Please design the fixed eyeball of a large outdoor dinosaur figure, with whatever holds it. Each figure has two, so 60 a year, and left and right should be the same part.

Take the eye's centre as datum, with an axis running aft through it. A moving eyelid turns on that axis. Its shell has an inner radius of 22.7 mm and an outer radius of 25.3 mm, and over its whole travel it sweeps from 35° below straight outward to 125° above. Its 18 mm boss fills the axis from the eye back to the mounting plate.

The plate's front face is 30 mm aft of the centre and the plate is 4 mm thick. It offers one 6.2 mm hole, 34 mm from the axis, at 200° on the same scale. The ball should fill the lid closely without touching it. It carries only its own weight, in sun and rain.

The lid's shell fixes the ball: at 44 mm diameter it leaves 0.7 mm all round. Resin printing gives the smooth surface an eye needs and makes ball and support in one piece. Bare resin yellows and turns brittle in the sun, so the eye must be painted and sealed with a UV-blocking clear lacquer before it is fitted, with the pin and the post's end masked for the glue.

The boss occupies the axis, so the support has to leave sideways. A 9 × 18 mm arm runs out at 200°, where the lid never comes; the nearest lid edge stops 75° away. The arm ends in a 14 mm square post running aft. The post's inner face is 27 mm from the axis, 1.7 mm outside the lid.

The post's end sits on the plate at 30 mm and so sets the depth of the eye. A 6 mm pin goes on through the plate's 6.2 mm hole and is glued there. Arm and post are symmetrical and the pin is round, so the same eyeball turns to suit either side. Nothing on the part sets that turn, though, and 1.2° too far moves the ball 0.7 mm, into the lid. It must be glued with the lid open and a 0.7 mm strip between the lid and the top of the ball. The ball's weight turns it away from the strip, so it is raised until it just touches it, and no further: the lid has play in its bearing, and if the ball lifted it, it would sink back onto the ball afterwards. The ball is held there until the glue has set; then the strip comes out.

The part in CadQuery (millimetres):

```python
"""Eyeball. The origin is the eye's centre and +Z runs aft; the arm lies along -X, which is 200° on the figure."""

import cadquery as cq

EYE_D = 44
EYE_PLATE_Z = 30
EYE_PLATE = 4
EYE_STALK = 34

arm = cq.Workplane("XY").center(-EYE_STALK / 2 - 2, 0).box(EYE_STALK + 4, 9, 18)
post = (
    cq.Workplane("XY", origin=(-EYE_STALK, 0, 0))
    .rect(14, 14)
    .extrude(EYE_PLATE_Z)
    .faces(">Z")
    .workplane()
    .circle(3)
    .extrude(EYE_PLATE)
)

result = cq.Workplane("XY").sphere(EYE_D / 2).union(arm).union(post)
```
